The plate closes the top of a robot's torso frame and carries the drive that turns its head. 200 a year.

Datum: the pan axis, x left, y aft.
- Frame: four M6 screws on a 160 square.
- Bearing housing on top: four M4 at (±24, ±24). Its lower bearing, 37 outside and 28.8 over the inner ring, rests on the plate; the shaft passes through.
- NEMA 17 motor on top at (87.9, 0): M3 on a 31 square, 22 mm pilot, 3 mm of belt adjustment.
- Encoder posts below: M3 at (-43, ±12). Cable-clip post below: M4 at (-16, -42).
- Camera on top: M3 screws from below at (±12, -88).
- Cover posts on top: M4 screws from below at (±45, ±60).
- Two 14 mm grommets for cables.
- Load: 60 N pushed sideways, 152 above the plate.

Everything here is a hole in a flat plate, so I laser-cut it from 4 mm 5052 and tap the few threads in a jig. It is 230 × 190: wide enough for the motor's far side, long enough to leave 7 mm beyond the centres of the camera's screws.

Thickness follows from the threads. The push makes 60 × 0.152 = 9.1 N m, under 100 N on each housing screw, and 4 mm gives M4 almost six turns.

The centre hole is 34. It leaves the bearing's outer ring a 1.5 mm ledge and stays well clear of the inner ring. The motor's pilot and its four screws run in slots 3 mm longer than they are wide, so sliding the motor tightens the belt without an idler. The grommets sit at (0, -62) and (88, 42), beside the camera and the motor whose leads they pass.

The part in CadQuery (millimetres):

```python
"""Top plate. About the pan axis."""

import math
import cadquery as cq

FRAME = 160
TOP_T = 4
TOP_PLATE = (230, 190, 20)
CAP_POSTS = [(x, y) for x in (-45, 45) for y in (-60, 60)]
TOP_CABLE_HOLES = [(0, -62), (88, 42)]
TOP_GROMMET = (14, 10)
RELIEF_POST = (-16, -42)
PAN_BEARING = (25, 37, 7, 28.8)  # 6805: bore, outside, width, inner ring
HOUSING_SCREW_R = 34
BELT_CENTRES = 87.92
STEPPER_PILOT = 22
STEPPER_SCREWS = [(x, y) for x in (-15.5, 15.5) for y in (-15.5, 15.5)]
READER_SCREWS = [(-43, -12), (-43, 12)]
EYE_Y = -88
EYE_SCREWS = [(-12, EYE_Y), (12, EYE_Y)]
CLEAR = {3: 3.4, 4: 4.5, 5: 5.5, 6: 6.6, 8: 9}


def round_of(radius, count):
    return [(radius * math.cos(math.tau * k / count), radius * math.sin(math.tau * k / count)) for k in range(count)]


HOUSING_SCREWS = round_of(HOUSING_SCREW_R, 8)[1::2]
TOP_TAPS = {3: READER_SCREWS, 4: [*HOUSING_SCREWS, RELIEF_POST]}

length, width, corner = TOP_PLATE
plate = (
    cq.Workplane("XY")
    .box(length, width, TOP_T, centered=(True, True, False))
    .edges("|Z")
    .fillet(corner)
    .faces(">Z")
    .workplane(origin=(0, 0, 0))
    .hole(PAN_BEARING[1] - 3)  # the lower bearing stands on its edge
    .rarray(FRAME, FRAME, 2, 2)
    .hole(CLEAR[6])
)

for d, spots in (*TOP_TAPS.items(), (CLEAR[3], EYE_SCREWS), (CLEAR[4], CAP_POSTS), (TOP_GROMMET[0], TOP_CABLE_HOLES)):
    plate = plate.pushPoints(spots).hole(d)

# the stepper slides to tighten the belt
plate = (
    plate.pushPoints([(BELT_CENTRES, 0)])
    .slot2D(3 + STEPPER_PILOT + 0.4, STEPPER_PILOT + 0.4)
    .cutThruAll()
    .pushPoints([(BELT_CENTRES + x, y) for x, y in STEPPER_SCREWS])
    .slot2D(3 + CLEAR[3], CLEAR[3])
    .cutThruAll()
)

result = plate
```
